A robot drives its nose against a charging station, whose sprung contacts press on two live pieces in a recess. Design that piece; the two are alike.

The recess is 56 wide and 72 high. Its rear panel is 5 mm polyamide, and the panel's front face is the datum plane. The pieces' centres lie 13 to each side of the recess's middle, at half height. For each, the panel has two 4.5 holes, 22 above and below the centre, and between them a window 12 x 28. Through the window a 1 mm thick ring lug for M5, on a 6 mm² lead, must reach the metal directly.

A hand or tool may knock a piece with 300 N toward the panel. Dry indoor air, 48 V, many dockings a day. Build 240 a year.

The piece carries the charging current and is rubbed at each docking, so it is a solid copper bar, left bare. Laser cutting from plate, tapping and tumbling are enough at this number.

It measures 14 x 60. The width leaves 12 mm between the two live bars, and the length leaves 6 mm above and below in the recess.

The thickness of 6 comes from the threads. M4 x 10 screws pass the 5 mm panel from behind and hold in 5 mm of copper, so no tip stands out in front. An M5 x 6 through the 1 mm lug does the same at the centre. The lug is thus clamped on copper, and no plastic lies in the current's path.

A knock of 300 N presses the bar flat against the panel. The corners are rounded to 3.

The model, in CadQuery:

```python
"""Charge contact."""

import cadquery as cq

CONTACT_W = 14
CONTACT_L = 60
CONTACT_T = 6
CONTACT_PITCH = 44

result = (
    cq.Workplane("XY")
    .rect(CONTACT_W, CONTACT_L)
    .extrude(CONTACT_T)
    .edges("|Z")
    .fillet(3)
    .faces(">Z")
    .workplane(origin=(0, 0, CONTACT_T))
    .rarray(1, CONTACT_PITCH, 1, 2)
    .hole(4)
    .faces(">Z")
    .workplane(origin=(0, 0, CONTACT_T))
    .hole(5)
)
```
